- Carries the data interface board behind a battery's front panel, so that its sockets meet the panel's windows.
- Datum: y from the panel's front face rearward, z up from the case's underside, x from the board's middle.
- Panel: 1.5 mm steel, powder coated. Its back is flat above z = 3.9 mm.
- Board: 158 mm wide, y = 2.5 to 55.5, underside at z = 30.4. It has six holes for M3 screws at x = -74, 0 and 74, y = 24.5 and 50.5.
- Lamps hang under the board down to z = 24, from y = 2 to 18, and shine through pinholes in the panel at z = 26.5.
- A bulkhead stands at y = 70.8.
- Plugs are pushed in and pulled out by hand at z = 37.5; allow 30 N.
- Dry, 0 to 40 °C. We need 3,000 a year.

One angle of 1.2 mm DC01 does this job: a deck under the board and a flange on the panel. At 3,000 a year it is laser-cut and bent once, without press tools. It is spot-welded to the panel and coated with it, so no screw heads show in front.

The flange points down. Turned up, it would run into the lamps and cover their pinholes. It starts at z = 5 mm, 1.1 mm above the panel's own bend, so it lies flat for welding.

The deck's top is at z = 21.6, which leaves 2.4 mm under the lamps. Six 4.2 mm holes take clinched standoffs 10 mm long that end flush with the deck's underside and reach the board. The deck is 162 mm wide and ends at y = 58, just past the board on its three free sides.

A plug's push acts 16.5 mm above the deck's middle. Shared over the width at a row of holes, that gives 30 x 16.5 / 36 mm³ = 14 MPa, so the deck needs no ribs or side flanges.

CAD program (OpenSCAD, mm):

```openscad
// Board shelf.

$fn = 96;

CLINCH_HOLE = 4.2;  // shank of an M3 clinch standoff
STANDOFF_L = 10;
BOARD_T = 1.6;
SHEET_T = 1.2;  // the shelf's sheet
COVER_T = 1.5;  // front panel
BEND_R = 1.2;
PORT_Z = 32;  // the interface board's top, on which all sockets stand
IO_Y = 2.5;
IO_HOLES = [for (x = [-74, 0, 74], y = [22, 48]) [x, y]];
SHELF_W = 162;
SHELF_D = 58;
SHELF_FOOT = 5;
SHELF_Z = PORT_Z - BOARD_T - STANDOFF_L;

eps = 0.1;

function arc(c, r, from, to, n = $fn / 4) =
    [for (i = [0:n]) let (a = from + (to - from) * i / n) c + r * [cos(a), sin(a)]];

// Section of the bent sheet, y to the right and z up.
module folded(t = SHEET_T, r = BEND_R) {
    bend = [COVER_T + t + r, SHELF_Z - r];
    polygon(concat(
        [[COVER_T, SHELF_FOOT]],
        arc(bend, r + t, 180, 90),
        [[SHELF_D, SHELF_Z + t], [SHELF_D, SHELF_Z]],
        arc(bend, r, 90, 180),
        [[COVER_T + t, SHELF_FOOT]]
    ));
}

module shelf() {
    difference() {
        rotate([90, 0, 90])
            linear_extrude(SHELF_W, center = true)
                folded();
        for (p = IO_HOLES)
            translate([p[0], IO_Y + p[1], SHELF_Z - eps])
                cylinder(d = CLINCH_HOLE, h = SHEET_T + 2 * eps);
    }
}

shelf();
```
